- Housing of a liquid-filled dial gauge for unheated workshops, open at the front. Holds 0.19 litre of glycol; only the stem carries it, so weight counts.
- Datum: dial centre at the outside of the back; x right, y up, z forward, in mm.
- Contents: coil whose moving end reaches 48.2 from the axis; dial 97.4 across.
- Socket: its flat back bears on the case at z 3.6. M3 screws enter from behind at (±5.5, -33); head and 7 mm washer are 2.9 high and may not stand out. An O-ring in a 5.4 seat in the socket's back seals round each screw.
- Stem: 21 across, pointing down at z 16.6. A seal, 25.6 outside, presses on the wall round it.
- Top: plug for a 14 hole, z 16.6.
- Front: a gasket, 101 to 107 across, seats at z 32. A bezel of 107 bore rolls in behind to 104.
- A burst may raise 0.7 bar inside.
- Limits: 120 across, 45 deep.
- 20,000 a year.

This is a round cup with a flange, which suits deep drawing. Stainless steel 304 draws well and needs no paint in an unheated workshop. At 0.6 mm its roughly 17,600 mm² of wall weighs about 84 g, and 0.7 bar gives a hoop stress of only 0.07 × 49.4 / 0.6 = 6 MPa in the side wall. The flat back is worse off: as a plate clamped at 47 mm radius it sees up to 0.75 × 0.07 × 47² / 0.6² = 322 MPa. That is above the 210 MPa or so at which annealed 304 yields, but well below the 500 MPa or more at which it tears, so a burst may leave the back bulged, but it holds.

The cup is 100 mm across, which leaves 0.7 mm round the dial. Its flange is 106.4 mm, so it enters the bezel and gives the rolled lip 1.2 mm to catch. The back corner has a 3 mm outside radius for the draw. The corner under the flange has a 1.2 mm radius, twice the sheet, restruck after the draw; if it were sharp, the sheet would tear there. The radius ends at 102.4 mm across, clear of the lip at 104, and leaves the gasket a flat seat 2 mm wide.

A recess 3 mm deep in the back does two jobs: it meets the socket metal to metal, and it sinks the 2.9 mm of screw head and washer. Its sides slope gently, 30° from the back, so the sheet is not torn.

The holes are pierced after drawing, so that they stay round. The stem's is 23 mm, 1 mm clear all round, and still leaves the seal a 1.3 mm wide ring of wall.

CAD program (FreeCAD, mm):

```python
"""Case."""

import math

import FreeCAD as App
import Part
from FreeCAD import Vector

CASE_D, CASE_T, FLANGE_D, FLANGE_Z, BACK_R = 100, 0.6, 106.4, 32, 3
FLANGE_R = 1.2  # under the flange, restruck after the draw
RECESS, RECESS_L, RECESS_W, RECESS_SLOPE = 3, 33, 20, 30  # sinks the case screws
STEM_HOLE, PLUG_HOLE = 23, 14
M3_HOLE = 3.2
BLOCK_H = 26
STEM_Z = CASE_T + RECESS + BLOCK_H / 2
MOUNT_Y = -33
CASE_SCREW_X = 5.5
CASE_SCREWS = [Vector(x, MOUNT_Y, 0) for x in (-CASE_SCREW_X, CASE_SCREW_X)]

Z_AXIS = Vector(0, 0, 1)


def section(*corners):
    """A face in the XZ plane; a corner is (x, z) or an arc (x, z, radius, start, end)."""
    runs = []
    for corner in corners:
        x, z = corner[:2]
        if len(corner) == 2:
            runs.append([Vector(x, 0, z)])
        else:
            r, start, end = corner[2:]
            angles = [math.radians(a) for a in (start, (start + end) / 2, end)]
            runs.append([Vector(x + r * math.cos(a), 0, z + r * math.sin(a)) for a in angles])
    edges = []
    for run, following in zip(runs, runs[1:] + runs[:1]):
        if len(run) == 3:
            edges.append(Part.Arc(*run).toShape())
        edges.append(Part.LineSegment(run[-1], following[0]).toShape())
    return Part.Face(Part.Wire(edges))


def drawn_cup(rim_d):
    """The case as it leaves the draw, its flange rim_d across."""
    under = FLANGE_Z - CASE_T
    back = CASE_D / 2 - BACK_R
    cup = section(
        (0, 0),
        (back, BACK_R, BACK_R, -90, 0),
        (CASE_D / 2 + FLANGE_R, under - FLANGE_R, FLANGE_R, 180, 90),
        (rim_d / 2, under),
        (rim_d / 2, FLANGE_Z),
        (CASE_D / 2 + FLANGE_R, under - FLANGE_R, FLANGE_R + CASE_T, 90, 180),
        (back, BACK_R, BACK_R - CASE_T, 0, -90),
        (0, CASE_T),
    ).revolve(Vector(0, 0, 0), Z_AXIS, 360)

    # The recess wall, from the middle of its floor out to the flat back
    slope = math.radians(RECESS_SLOPE)
    tangent = BACK_R * math.tan(slope / 2)
    foot = RECESS_W / 2 + tangent
    floor = RECESS_W / 2 - RECESS / math.tan(slope) - tangent
    half = section(
        (0, RECESS),
        (floor, RECESS - BACK_R, BACK_R, 90, 90 - RECESS_SLOPE),
        (foot, BACK_R, BACK_R, -90 - RECESS_SLOPE, -90),
        (foot, BACK_R, BACK_R - CASE_T, -90, -90 - RECESS_SLOPE),
        (floor, RECESS - BACK_R, BACK_R + CASE_T, 90 - RECESS_SLOPE, 90),
        (0, RECESS + CASE_T),
    ).rotated(Vector(0, 0, 0), Z_AXIS, -90)

    # Round ends with a straight length between them
    end_x = (RECESS_L - RECESS_W) / 2
    half.translate(Vector(end_x, 0, 0))
    end = half.revolve(Vector(end_x, 0, 0), Z_AXIS, 180)
    side = half.extrude(Vector(-2 * end_x, 0, 0))
    recess = end.multiFuse([
        end.mirror(Vector(0, 0, 0), Vector(1, 0, 0)),
        side,
        side.mirror(Vector(0, 0, 0), Vector(0, 1, 0)),
    ]).removeSplitter()
    recess.translate(Vector(0, MOUNT_Y, 0))

    # The opening in the back that the recess fills
    low, high = MOUNT_Y - foot, MOUNT_Y + foot
    opening = Part.Face(Part.Wire([
        Part.LineSegment(Vector(-end_x, low, -1), Vector(end_x, low, -1)).toShape(),
        Part.Arc(Vector(end_x, low, -1), Vector(end_x + foot, MOUNT_Y, -1),
                 Vector(end_x, high, -1)).toShape(),
        Part.LineSegment(Vector(end_x, high, -1), Vector(-end_x, high, -1)).toShape(),
        Part.Arc(Vector(-end_x, high, -1), Vector(-end_x - foot, MOUNT_Y, -1),
                 Vector(-end_x, low, -1)).toShape(),
    ])).extrude(Vector(0, 0, CASE_T + 2))
    return cup.cut(opening).fuse(recess).removeSplitter()


case = drawn_cup(FLANGE_D)
for d, side in ((STEM_HOLE, 1), (PLUG_HOLE, -1)):
    case = case.cut(Part.makeCylinder(
        d / 2, 4, Vector(0, -side * (CASE_D / 2 - 3), STEM_Z), Vector(0, -side, 0)))
for screw in CASE_SCREWS:
    case = case.cut(Part.makeCylinder(M3_HOLE / 2, FLANGE_Z, screw))

result = case
Part.show(result)
```
